A robot's forearm rolls about its own length on one crossed roller bearing, and this piece joins forearm, bearing and drive shaft. Measure back from the forearm's root face. The root has a 74 mm pilot bore, 4 mm deep, six M6 threads on a 94 mm circle and, on the same circle midway between two of them, a 5 mm dowel; no tool reaches these screws from the forearm's side. A fixed cover begins 12 mm back, and its seal for a 70 mm track lies between 13 and 20 mm. The bearing's inner ring, 60 mm bore, sits from 26 to 39 mm and is held by a clamp ring with five M5 on a 49 mm circle. The shaft's 19 mm journal, with a 6 mm key, an M6 end screw and a 25 mm washer, comes in from behind and ends 12.5 mm back. An 8 mm cable needs a 15 mm way through, 20.5 mm off the axis toward the dowel, midway between two of the clamp's screws. To set the roll's zero, a 3 mm gauge pin passes from the root through this piece and the cover into the casing, 50 mm off the axis and opposite the dowel. Static bending is about 70 N m, and drive torque peaks at 43 N m. Quantity: 150 a year.

Bearing seat, seal track and forearm pilot must run true to one another, so they are turned on one piece of C45: 60, 70 and 74 mm, with a 110 mm flange between the last two.

The M6 screws go in from behind, before the bearing is fitted. The flange is 11 mm thick, and each head sinks 6.5 mm into it, because the fixed cover passes only 1 mm behind. At 12 kN each, six screws grip with 6 × 12,000 × 0.15 × 0.047 = 508 N m.

The bearing's ring rests against the 70 mm shoulder. Its seat stops 0.2 mm short of the ring's rear face, so the clamp bears on the ring and not on the hub.

The bore presses onto the shaft's journal, and its keyway is a tight fit, since play there would reach the tool. A 58 mm recess in front makes room for the shaft's end screw and washer. The cable's hole leaves 2 mm of wall under the bearing seat.

The model, in OpenSCAD:

```openscad
// Roll hub. z runs forward along the roll axis; the forearm's root face, from which the brief measures back, is at z = 208.

$fn = 96;
eps = 0.01;

PLAY = 0.04;  // comes off every spigot and journal that slips into a bore
PRESS = 0.02;  // comes off the dowel's hole (N7) and the keyway (P9); half of it is added to the bearing's seat
WRIST_ZERO_PIN = 3;
M5_PITCH = 0.8;
M5_TAP_DRILL = 4.2;
M6_CLEARANCE = 6.6;
KEY_WIDTH = 6;  // DIN 6885, for a 19 mm shaft
KEY_DEPTH = 3.5;  // in the shaft

CROSSED_ROLLER_BORE = 60;
CROSSED_ROLLER_WIDTH = 13;
ROLL_FRONT_X = 184;
ROOT_BOLT_COUNT = 6;
ROOT_BOLT_CIRCLE = 94;
CLAMP_BOLT_COUNT = 5;
CLAMP_BOLT_CIRCLE = 49;
CLAMP_THREAD = 10;
RETAINER_THICK = 12;
ROOT_X = 208;
ROOT_D = 110;
ROOT_PILOT = 74;
ROOT_BORE = 58;
HUB_WIRE_R = 20.5;
ROOT_DOWEL = 5;
ROOT_SCREW_HEAD = 11;
ROOT_SCREW_SUNK = 6.5;
ROLL_ZERO_R = 50;
ROLL_JOURNAL = 19;
HUB_WIRE_HOLE = 15;
LEAD = 0.3;  // lead-in chamfer on every edge

ROLLER_TO = ROLL_FRONT_X - 2;
CLAMP_GAP = 0.2;  // the gap lets the clamp bear on the bearing's inner ring
ROLLER_FROM = ROLLER_TO - CROSSED_ROLLER_WIDTH;
HUB_FLOOR = ROLL_FRONT_X + RETAINER_THICK;
HUB_FROM = ROLLER_FROM + CLAMP_GAP;
ROLL_SEAL_D = 70;
HUB_BACK = HUB_FLOOR + 1;
HUB_END = ROOT_X + 3;

module circle_of(count, d, start = 0) {
    for (k = [0 : count - 1])
        rotate([0, 0, start + 360 * k / count])
            translate([d / 2, 0, 0])
                children();
}

// A plain hole that is open at both ends
module through(d, start, end) {
    translate([0, 0, start - eps])
        cylinder(d = d, h = end - start + 2 * eps);
}

// A blind M5 hole going up from z = 0, with the drill's cone at its end
module tapped_m5(thread, run_out = 3) {  // the run-out is in pitches
    depth = thread + run_out * M5_PITCH;
    r = M5_TAP_DRILL / 2;
    rotate_extrude()
        polygon([
            [0, -eps], [5 / 2, -eps], [5 / 2, thread],
            [r, thread], [r, depth], [0, depth + 0.6 * r]
        ]);
}

module turned_hub() {
    seat = (CROSSED_ROLLER_BORE + PRESS / 2) / 2;
    seal = ROLL_SEAL_D / 2;
    root = ROOT_D / 2;
    pilot = (ROOT_PILOT - PLAY) / 2;
    journal = ROLL_JOURNAL / 2;
    bore = ROOT_BORE / 2;
    rotate_extrude($fn = 192)
        polygon([
            // outside, going forward
            [seat - LEAD, HUB_FROM], [seat, HUB_FROM + LEAD], [seat, ROLLER_TO],
            [seal - LEAD, ROLLER_TO], [seal, ROLLER_TO + LEAD], [seal, HUB_BACK],
            [root - LEAD, HUB_BACK], [root, HUB_BACK + LEAD],
            [root, ROOT_X - LEAD], [root - LEAD, ROOT_X],
            [pilot, ROOT_X], [pilot, HUB_END - LEAD], [pilot - LEAD, HUB_END],
            // inside, coming back
            [bore + LEAD, HUB_END], [bore, HUB_END - LEAD], [bore, HUB_FLOOR],
            [journal + LEAD, HUB_FLOOR], [journal, HUB_FLOOR - LEAD],
            [journal, HUB_FROM + LEAD], [journal + LEAD, HUB_FROM]
        ]);
}

module keyway(tight = 0) {
    top = ROLL_JOURNAL / 2 + KEY_WIDTH - KEY_DEPTH + 0.2;
    width = KEY_WIDTH - tight;
    translate([0, -width / 2, HUB_FROM - eps])
        cube([top, width, HUB_FLOOR - HUB_FROM + 2 * eps]);
}

difference() {
    turned_hub();

    // root screws, with their heads sunk from the back
    circle_of(ROOT_BOLT_COUNT, ROOT_BOLT_CIRCLE) {
        translate([0, 0, HUB_BACK - eps])
            cylinder(d = ROOT_SCREW_HEAD, h = ROOT_SCREW_SUNK + eps);
        through(M6_CLEARANCE, HUB_BACK, ROOT_X);
    }

    // root dowel
    translate([0, ROOT_BOLT_CIRCLE / 2, 0])
        through(ROOT_DOWEL - PRESS, HUB_BACK, ROOT_X);

    // roll zero pin
    translate([0, -ROLL_ZERO_R, 0])
        through(WRIST_ZERO_PIN, HUB_BACK, ROOT_X);

    // wire hole
    translate([0, HUB_WIRE_R, 0])
        through(HUB_WIRE_HOLE, HUB_FROM, HUB_FLOOR);

    // clamp screws
    translate([0, 0, HUB_FROM])
        circle_of(CLAMP_BOLT_COUNT, CLAMP_BOLT_CIRCLE, -90)
            tapped_m5(CLAMP_THREAD);

    keyway(PRESS);  // P9: play here would reach the tool
}
```
